Finger and thumb draw this sleeve back to free a hose from an air coupler, often with oily hands, against up to 11 N of spring force. Distances run forward from its rear face at rest. It slides on an 11.92 mm barrel and over a 14 mm neck that ends at 0.3 mm; the body stops it after 3.6 mm. Three 2 mm balls at 8.6 mm must be held with their tops at 6 mm radius, each pressing outward with 110 N. With the sleeve back they must rise to 6.53 mm. During connection they reach that radius at 7.1 mm while the sleeve stands still. A 12.8 mm washer, front face at 7.7 mm, must be picked up after 0.3 mm. A light spring that widens to 14.2 mm pushes the sleeve forward, against a 1 mm wire ring of 13 mm outside diameter at 14.3 mm. The outside must stay under 17 mm; 40,000 are made yearly.

The balls decide the inside. A cylindrical land of 12 mm bore, from 8.2 to 9.1 mm, holds them; being cylindrical, it turns none of their load into a push on the sleeve. Ahead of it a 22° ramp leads to a 13.6 mm recess, which lies over the balls when the sleeve is back and wedges them down as it returns. Behind the land the skirt opens to 14.3 mm, with room for the spring and for balls in passing. Its shoulder at 8 mm picks up the washer.

The front face has a shallow conical recess that sits over the wire ring, so forward thrust presses the ring into its groove.

I turn it from free-cutting brass bar. The skirt's wall is only 0.55 mm at the smooth band, so the two diamond knurls, about 1 mm in pitch and 16 mm across, are rolled while the bar is solid, before boring. The front edge is rounded in a second chucking.

The model, in CadQuery:

```python
"""Sleeve."""

from math import pi, radians, sin, tan
import cadquery as cq

RING_WIRE = 1
RING_AT = 31.8
SLEEVE_AT, SLEEVE_L, SLEEVE_D = 17.5, 14, 16
BAND_D, BAND_L, BAND_FLANK = 15.4, 3.2, 0.3  # smooth band between the two diamond knurls
TEETH, KNURL_ROWS, KNURL_HELIX = 48, 5, 30  # diamond knurl, 1 mm pitch
KNURL_VALLEY, KNURL_TRIM = 0.15, 0.1  # flat between the ridges; what the diamonds lose at root and tip
END_D, BEVEL_L, FRONT_ROUND = 15, 1, 0.6
SKIRT_BORE, RING_SEAT_ANGLE = 14.3, 60
LAND_BORE, LAND_FROM, LAND_TO, LAND_CHAMFER = 12, 8.2, 9.1, 0.2  # the chamfer behind the land guides the balls down
RECESS_D, RECESS_TO, RAMP_ANGLE = 13.6, 13.4, 22  # the flat ramp lets the sleeve's spring wedge the balls home
BAND_FROM, BAND_TO = (SLEEVE_L - BAND_L) / 2, (SLEEVE_L + BAND_L) / 2
RAMP_TO = LAND_TO + (RECESS_D - LAND_BORE) / 2 / tan(radians(RAMP_ANGLE))
LIP_TO = RING_AT - SLEEVE_AT - RING_WIRE / 2 / sin(radians(RING_SEAT_ANGLE))
RING_SEAT_D = LAND_BORE + 2 * (SLEEVE_L - LIP_TO) * tan(radians(RING_SEAT_ANGLE))
SKIRT_L = LAND_FROM - LAND_CHAMFER


def section(plane, *corners):
    """Half section of a turned shape, from its corners as (diameter, z)."""
    return cq.Workplane(plane).polyline([(d / 2, z) for d, z in corners]).close()


def knurl_pitch():
    """The diamonds of one pitch of both bands. Each is the crossing of two ridges of opposite hand."""
    pitch = pi * BAND_D / TEETH
    row, foot = pitch / 2 / tan(radians(KNURL_HELIX)), pitch - KNURL_VALLEY
    bands = ((BEVEL_L, BAND_FROM - BAND_FLANK), (BAND_TO + BAND_FLANK, SLEEVE_L - BEVEL_L))
    ridge = section(
        "XY", (BAND_D - KNURL_TRIM, -foot / 2), (SLEEVE_D + KNURL_TRIM, 0), (BAND_D - KNURL_TRIM, foot / 2)
    ).extrude(2 * pitch, both=True)
    diamond = (
        ridge.rotate((0, 0, 0), (1, 0, 0), KNURL_HELIX)
        .intersect(ridge.rotate((0, 0, 0), (1, 0, 0), -KNURL_HELIX))
        .solids()
        .val()
    )
    knurl = []
    for start, end in bands:
        rows = cq.Compound.makeCompound([
            diamond.moved(cq.Location(
                cq.Vector(0, 0, (start + end) / 2 + (k - KNURL_ROWS // 2) * row),
                cq.Vector(0, 0, 1),
                k % 2 * 180 / TEETH,
            ))
            for k in range(KNURL_ROWS)
        ])
        band = section(
            "XZ",
            (SLEEVE_D, start),
            (SLEEVE_D, end),
            (2 * BAND_D - SLEEVE_D, end + 2 * BAND_FLANK),
            (2 * BAND_D - SLEEVE_D, start - 2 * BAND_FLANK),
        ).revolve()
        knurl.extend(cq.Workplane(obj=rows).intersect(band).solids().vals())
    return cq.Compound.makeCompound(knurl)


root = BEVEL_L * (BAND_D - END_D) / (SLEEVE_D - END_D)
sleeve = (
    section("XZ", (0, 0), (END_D, 0), (BAND_D, root), (BAND_D, SLEEVE_L - root), (END_D, SLEEVE_L), (0, SLEEVE_L))
    .revolve()
    .faces(">Z")
    .edges()
    .fillet(FRONT_ROUND)
)
# Skirt over neck and spring, shoulder for the washer, locking land, ramp, ball recess and the lip that meets the ring
bore = section(
    "XZ",
    (0, 0), (SKIRT_BORE, 0), (SKIRT_BORE, SKIRT_L), (LAND_BORE + 2 * LAND_CHAMFER, SKIRT_L),
    (LAND_BORE, LAND_FROM), (LAND_BORE, LAND_TO), (RECESS_D, RAMP_TO), (RECESS_D, RECESS_TO),
    (LAND_BORE, RECESS_TO), (LAND_BORE, LIP_TO), (RING_SEAT_D, SLEEVE_L), (0, SLEEVE_L),
).revolve()
diamonds = knurl_pitch()
knurl = cq.Workplane("XY").polarArray(0, 0, 360, TEETH).eachpoint(lambda loc: diamonds.moved(loc))

result = sleeve.cut(bore).union(knurl)
```
